- Carries both wheel gearboxes of a balancing toy and ties them to its main board and body shells.
- Datum: the middle of the axle. Positions are (left, up).
- Gearboxes: each gives up to 0.07 N m. Their screw lugs face rearward, 9.6 mm behind the axle, at (±10.1, 0). The left case ends 18.7 mm above the axle, the right one 18.7 mm below. Their inner faces are 12.3 mm from the middle. A motor 15.5 mm in diameter reaches inward from each, its axis 10.5 mm above the axle on the left and 10.5 mm below on the right.
- Main board: 1.2 mm thick, its back 10 mm ahead, the front shell's posts beyond it. Screws into the shell at (±7.5, 21.6) and (0, −21.4); a board screw at (−8, −21.7); 2.2 mm locating holes in board and shell at (8, −21.7) and (0, 21.6).
- Rear shell: posts 13 mm behind, screws at (±8, −21.7).
- Two encoder boards lie 13 mm behind, screwed at (0, ±10.5). Their 4.8 × 5.2 mm sensors reach forward at (−9.6, 10.5) and (9.6, −10.5); their leads run forward to the main board.
- 100,000 a year.

Everything fastens along one direction, so the frame is a plate across the robot with posts on its front, moulded in ABS.

The plate is 47 × 40.2 mm and 1.3 mm thick, with ribs 1.7 mm high behind it. Rib tops and post ends form the 13 mm plane for encoder boards and rear shell. Three pillars reach forward to the main board. They are hollow down to a 1.3 mm floor, so 8 mm screws can clamp frame, board and shell together. The two motors' 0.14 N m over rows 43 mm apart is only 3.3 N.

Two 2.1 mm dowels, 3.6 mm long, pass through the board and 2.4 mm into the shell, so all three line up.

One screw alone would let a gearbox turn about it. Low ribs stand 0.1 to 0.2 mm from each case and stop that. Windows of 5.1 × 5.5 mm pass the sensors, and a middle one passes their leads.

The model, in CadQuery:

```python
"""Drive frame. The origin lies 34.6 mm below the middle of the axle; x points left, y rearward, z up."""

import math
import cadquery as cq

LEFT, RIGHT = 1, -1  # the robot's own sides, along x
RIB_DRAFT = 0.6
LEAD_IN = 0.3
PILOT_D = 1.6
CLEAR_D = 2.3
BOSS_D = 4
WELL_D = 4.6
SCREW_FLOOR = 1.3  # under a screw's head
AXLE_Z = 34.6
MAIN_Y = -10  # the main board's back
MODULE = 0.5
PINION_TEETH = 10
WHEEL_TEETH = 32
CENTRES = MODULE * (PINION_TEETH + WHEEL_TEETH) / 2
CASE = [(-20.4, -9.9, 2.2), (18.7, -9.9, 2.2), (18.7, 9.9, 2.2), (-20.4, 9.9, 2.2)]
CASE_Z = (12.3, 24.2)
MOUNT_Z = 10.1  # the screw that holds a gearbox to the frame
MOUNT_Y = 9.6
MOTOR = (15.5, 12, 18.6)  # FF-030 can: diameter, across its flats, length
ENCODER_Z = -9.6
FRAME_Y = (10, 11.3, 13)  # the plate's two faces, the top of its ribs
FRAME_HALF = (23.5, 20.1)
PILLARS = [(-7.5, AXLE_Z + 21.6), (7.5, AXLE_Z + 21.6), (0, AXLE_Z - 21.4)]
BASE_SCREWS = [(x, AXLE_Z - 21.7) for x in (-8, 8)]
BOARD_SCREW = BASE_SCREWS[0]
BOARD_DOWELS = [BASE_SCREWS[1], (0, AXLE_Z + 21.6)]  # on the frame, through the main board and into the front shell
DOWEL = (2.1, 3.6)  # diameter, length


def tan(degrees):
    return math.tan(math.radians(degrees))


def rectangle(half_u, half_v, r=0):
    sketch = cq.Sketch().rect(2 * half_u, 2 * half_v)
    return sketch.vertices().fillet(r) if r else sketch


def prism(at, half_u, half_v, y0, y1, r=0, draft=0):
    """A rectangle around (x, z) at y0, drawn to y1 and narrowing by the draft on the way (widening, if that is negative)."""
    plane = cq.Workplane("XZ", origin=(at[0], y0, at[1]))
    first = rectangle(half_u, half_v, r)
    if not draft:
        return plane.placeSketch(first).extrude(y0 - y1)
    by = abs(y1 - y0) * tan(draft)
    second = rectangle(half_u - by, half_v - by, r and r - by)
    return plane.placeSketch(first, second.moved(cq.Location(cq.Vector(0, 0, y0 - y1)))).loft(ruled=True)


def rod(at, y0, y1, diameter, draft=0):
    """A round boss or hole of that diameter at y0, narrowing by the draft toward y1."""
    base, way = cq.Vector(at[0], y0, at[1]), cq.Vector(0, math.copysign(1, y1 - y0), 0)
    r, length = diameter / 2, abs(y1 - y0)
    if draft:
        return cq.Solid.makeCone(r, r - length * tan(draft), length, base, way)
    return cq.Solid.makeCylinder(r, length, base, way)


def turned(profile, at):
    """A profile of (radius, y), revolved."""
    return cq.Workplane("XY", origin=(at[0], 0, at[1])).polyline(profile).close().revolve(360, (0, 0, 0), (0, 1, 0))


def in_drive(hand, x, z):
    """Where a point of a gearbox lies in the front view."""
    return hand * z, AXLE_Z + hand * x


def pilot(at, mouth, depth):
    """A screw's hole from its mouth to its end, with a lead-in."""
    way, r, end = math.copysign(1, depth), (PILOT_D + 0.08) / 2, mouth + depth
    return turned([(0, mouth - way), (r + LEAD_IN, mouth - way), (r + LEAD_IN, mouth), (r, mouth + way * LEAD_IN), (r - abs(depth) * tan(RIB_DRAFT), end), (0, end)], at)


def dowel(at):
    r, tip = DOWEL[0] / 2, MAIN_Y - DOWEL[1]
    return turned([(0, MAIN_Y), (r + 0.02, MAIN_Y), (r - 0.02, tip + LEAD_IN), (r - LEAD_IN, tip), (0, tip)], at)


front, back, top = FRAME_Y
half_x, half_z = FRAME_HALF
middle = (0, AXLE_Z)

rim = prism(middle, half_x, half_z, back, top, 2, 2).cut(prism(middle, half_x - 1.2, half_z - 1.2, back, top + 1, 0.8, -2))
frame = prism(middle, half_x, half_z, front, back, 2).union(rim)
for x in (-13.4, 13.4):
    frame = frame.union(prism((x, AXLE_Z), 0.55, half_z - 0.6, back, top, draft=2))
for dz in (-4.3, 4.3):
    frame = frame.union(prism((0, AXLE_Z + dz), half_x - 0.6, 0.55, back, top, draft=2))
for at in PILLARS:
    frame = frame.union(rod(at, top, MAIN_Y, WELL_D + 2.6, RIB_DRAFT))
for at in (BOARD_SCREW, *BOARD_DOWELS):
    frame = frame.union(rod(at, top, MAIN_Y, BOSS_D + 0.4, RIB_DRAFT))
for at in BOARD_DOWELS:
    frame = frame.union(dowel(at))
for z in (BASE_SCREWS[0][1] + 0.8, PILLARS[0][1] - 0.8):
    frame = frame.union(prism((0, z), 8, 2.4, front, back))

for hand in (LEFT, RIGHT):
    frame = (
        frame.union(rod(in_drive(hand, 0, MOUNT_Z), back, MOUNT_Y, BOSS_D + 0.2))
        .union(rod(in_drive(hand, CENTRES, 0), top, MOTOR[0] / 2 + 0.4, BOSS_D + 0.1, RIB_DRAFT))
        .union(prism(in_drive(hand, CASE[1][0] + 0.7, 18), 4, 0.6, back, front - 3, draft=1))  # cradle
        .union(prism(in_drive(hand, -16, CASE_Z[0] - 0.7), 0.6, 1.2, back, front - 3, draft=1))
        .cut(rod(in_drive(hand, 0, MOUNT_Z), 0, top + 1, CLEAR_D))
        .cut(pilot(in_drive(hand, CENTRES, 0), top, -top))
        .cut(prism(in_drive(hand, CENTRES, ENCODER_Z), 2.55, 2.75, front - 1, top + 1))
        .cut(prism(in_drive(hand, CENTRES + 0.6, 7.4), 3.8, 4.4, front - 1, top + 1, 1))
    )
    for x in (-11.5, 11.5):
        frame = frame.cut(prism(in_drive(hand, x, 18.1), 2.8, 4.8, front - 1, top + 1, 1))

frame = frame.cut(prism(middle, 6.5, 3.2, front - 1, top + 1, 1))
for at in PILLARS:
    # a clearance hole through the floor, and the well for the head behind it
    frame = frame.cut(rod(at, MAIN_Y - 0.5, MAIN_Y + SCREW_FLOOR + 0.5, CLEAR_D))
    frame = frame.cut(rod(at, MAIN_Y + SCREW_FLOOR, top + 1, WELL_D - 0.3, -RIB_DRAFT))
frame = frame.cut(pilot(BOARD_SCREW, MAIN_Y, 6.5))
for at in BASE_SCREWS:
    frame = frame.cut(pilot(at, top, -8))

result = frame
```
